Fifty thousand times a year, a valve flapper needs a soft face that closes on a hard, round bead, 43.5 mm across at the crest and 0.6 mm high. The face lies against a flat disc 48 mm across and is held at its centre by a 10 mm neck with a 19 mm knob on its end, the gap between disc and knob being about 2.5 mm. It works in gritty water up to 50 °C, is pressed on the bead with up to 125 N, and may sit 0.4 mm off centre because of play in the hinge.

EPDM suits warm water, and at 50 Shore A it gives way round the bead: 125 N over 137 mm of crest is 0.9 N per mm. I make the seal a plain flat ring, so that a steel-rule die cuts hole and outline from 3 mm strip in one stroke and keeps them concentric.

At 48 mm it matches the disc and reaches 2.25 mm past the crest, so 0.4 mm of play can't bring its edge onto the bead. The 9.6 mm hole is smaller than the neck and grips it. To pass the knob the hole stretches to about twice its size, which EPDM bears. The 3 mm thickness is more than the gap behind the knob, so the rubber is pinched there and closes the way round the neck.

CAD program (CadQuery, mm):

```python
"""Seal."""

import cadquery as cq

DISC_D = 48
SEAL_D, SEAL_T = DISC_D, 3
SEAL_HOLE = 9.6

result = (
    cq.Workplane("XY")
    .circle(SEAL_D / 2)
    .circle(SEAL_HOLE / 2)
    .extrude(SEAL_T)
)
```
